Please design the insulating body of a busbar support; we need 300,000 a year.

It holds two coaxial brass inserts, one live and one earthed, and is formed round them. Measure from mid-height. The mouths are at ±20.1 mm and the closed ends at ±3.5 mm. Each insert is 13 mm across for the first 1.5 mm, then 13.8 mm and diamond knurled, with a 1 mm round at the closed end. Three grooves, 11.6 mm across and 1 mm wide, start 5, 9.5 and 14 mm from the mouth.

Bar and plate seat on the mouths; the body must take none of the clamp force. A standard open spanner holds the body while 15 N m is applied to a bolt. A fault pushes the bar sideways with 1.3 kN at +25.1 mm.

It sees 1,000 V, 12 kV impulses and dust: allow 30 mm of creepage. Service is indoors, -40 to +60 °C, V-0. Stay within a 50 mm circle.

The body has to insulate, grip the brass and resist bending. I choose BMC, compression moulded over the inserts, because it takes thick sections and can be made flame-retardant.

The end faces sit at ±20 mm, 0.1 mm below the mouths, so the clamp force stays in the brass. The fault gives 1.3 × 45.2 = 59 N m at the plate. A 34 mm barrel leaves a 10 mm wall round each insert and sees about 16 MPa, against a working limit of 30 MPa.

A 9.5 mm wide collar carries two flats, 40.5 mm apart at the widest edge, for a 41 mm spanner. Their corners reach 42.4 mm across, so the jaws cannot slip round. Creepage over the collar is about 47 mm.

The mould opens along the axis and parts at the collar's widest edge. From there the sides taper at 1.5° and nothing outside is undercut. The collar's roots have a 1 mm radius.

The part in build123d (millimetres):

```python
"""Body."""

from math import radians, tan
from build123d import *

HEIGHT = 40
END_D, END_DRAFT = 34, 1.5
RIM_R, ROOT_R = 3, 1
COLLAR_D, COLLAR_W, COLLAR_DRAFT, COLLAR_CHAMFER = 40.5, 9.5, 1.5, 0.3  # widest at the parting line
FLAT_L = 13.5  # two flats that touch the collar's circle, for an open spanner of 41 (ISO 691)
FLANK_FOOT_ANGLE = 28  # from the middle of a flat to where its flank meets the round
FLAT_CORNER_R, FLANK_BLEND_R = 2, 8
STAND_OUT, WEB = 0.1, 7  # the web is the solid insulation between the two
MOUTH_Z = HEIGHT / 2 + STAND_OUT
INSERT_L = MOUTH_Z - WEB / 2
INSERT_D, INSERT_END_R = 13.8, 1
NECK_D, NECK_L = 13, 1.5
BANDS, BAND_L = 3, 3.5  # diamond knurled on the lathe, drawn plain
GROOVE_D, GROOVE_W = 11.6, 1
GROOVE_ENDS = [NECK_L + (k + 1) * (BAND_L + GROOVE_W) for k in range(BANDS)]
DOWN = (Align.CENTER, Align.CENTER, Align.MAX)
MOUTHS = [Rot(0, flip, 0) * Pos(0, 0, MOUTH_Z) for flip in (0, 180)]  # the far end has a like insert


def insert_blank():
    """The insert's outside, mouth at z = 0: knurled bands stop it turning, grooves stop it pulling out."""
    with BuildPart() as blank:
        Cylinder(NECK_D / 2, NECK_L, align=DOWN)
        with Locations((0, 0, -NECK_L)):
            Cylinder(INSERT_D / 2, INSERT_L - NECK_L, align=DOWN)
        fillet(blank.edges().sort_by(Axis.Z)[0], INSERT_END_R)  # eases the field in the web
        with BuildSketch(*[Plane.XY.offset(-end) for end in GROOVE_ENDS]):
            Circle(INSERT_D / 2)
            Circle(GROOVE_D / 2, mode=Mode.SUBTRACT)
        extrude(amount=GROOVE_W, mode=Mode.SUBTRACT)
    return blank.part


def body_blank():
    """The body's outside, about its middle: a round collar with two raised flats, between two tapered ends."""
    r = COLLAR_D / 2
    collar_face = Plane.XY.offset(COLLAR_W / 2)
    flank_foot = Vector(0, r).rotate(Axis.Z, -FLANK_FOOT_ANGLE)
    waist_r = END_D / 2 + HEIGHT / 2 * tan(radians(END_DRAFT))
    with BuildPart() as blank:
        with BuildSketch(collar_face) as collar:
            with BuildLine():
                Polyline((0, r), (FLAT_L / 2, r), flank_foot)
                RadiusArc(flank_foot, (r, 0), r)
                mirror(about=Plane.XZ)
                mirror(about=Plane.YZ)
            make_face()
            for x, radius in ((FLAT_L / 2, FLAT_CORNER_R), (flank_foot.X, FLANK_BLEND_R)):
                fillet([v for v in collar.vertices() if abs(abs(v.X) - x) < 0.01], radius)
        extrude(amount=COLLAR_W, dir=(0, 0, -1))
        draft(blank.faces().filter_by(Plane.XY, reverse=True), collar_face, -COLLAR_DRAFT)
        chamfer(blank.faces().filter_by(Plane.XY).edges(), COLLAR_CHAMFER)
        with BuildSketch(Plane.XZ) as barrel:
            Polygon((0, 0), (waist_r, 0), (END_D / 2, HEIGHT / 2), (0, HEIGHT / 2), align=None)
            fillet(barrel.vertices().group_by(Axis.X)[1], RIM_R)
            mirror(about=Plane.XZ)
        revolve()
        fillet(blank.edges(Select.NEW), ROOT_R)
    return blank.part


with BuildPart() as body:
    add(body_blank())
    add([end * insert_blank() for end in MOUTHS], mode=Mode.SUBTRACT)

result = body.part
```
